In a coffee kiosk, stacks of paper cups are pushed up through sheet steel tubes. This piece is the seat under each stack.

- The tube has a 94 mm bore and a slot down one side for the lift's arm.
- Lowest cup: foot 60 mm across, with its base recessed 5 mm inside; rim 90 mm.
- The arm is 30 mm wide and 15 thick, with two 4.5 mm holes along it, 7.5 mm either side of the tube's axis. M4 x 20 screws come from below.
- A full stack weighs 0.63 kg. The seat must never touch the tube, even when the lift is a few millimetres off centre.
- It touches food packaging and is wiped clean.
- 120 a year, two in each kiosk.

A flat disc is all the cup needs. It touches food packaging, so I use bare 304, which has no coat to chip into the cups.

The diameter lies between cup and tube. At 76 mm the disc reaches 8 mm past the foot all round and stays 9 mm clear of the tube, so a lift that is a few millimetres off still carries the whole foot and scrapes nothing.

The stack's 6 N would allow thin sheet. The screws decide: they come from below. Nuts, 3.2 mm high, would fit in the 5 mm recess under the cup, but they would have to be held inside the tube while the screws are turned, and dirt would gather round them. So the disc is 4.76 mm thick and tapped M4 right through, almost seven turns. The 20 mm screws pass 15 mm of arm and end 0.24 mm above the disc. That is harmless, because both lie under the cup's recessed base. Laser cutting and two threads finish it.

CAD program (FreeCAD, mm):

```python
"""Cup lifter."""

import FreeCAD as App
import Part
from FreeCAD import Vector

STRIP = 4.76

LOAD_SCREWS = (-7.5, 7.5)

disc = Part.makeCylinder(76 / 2, STRIP)
for y in LOAD_SCREWS:
    disc = disc.cut(Part.makeCylinder(4 / 2, STRIP, Vector(0, y, 0)))

result = disc
Part.show(result)
```
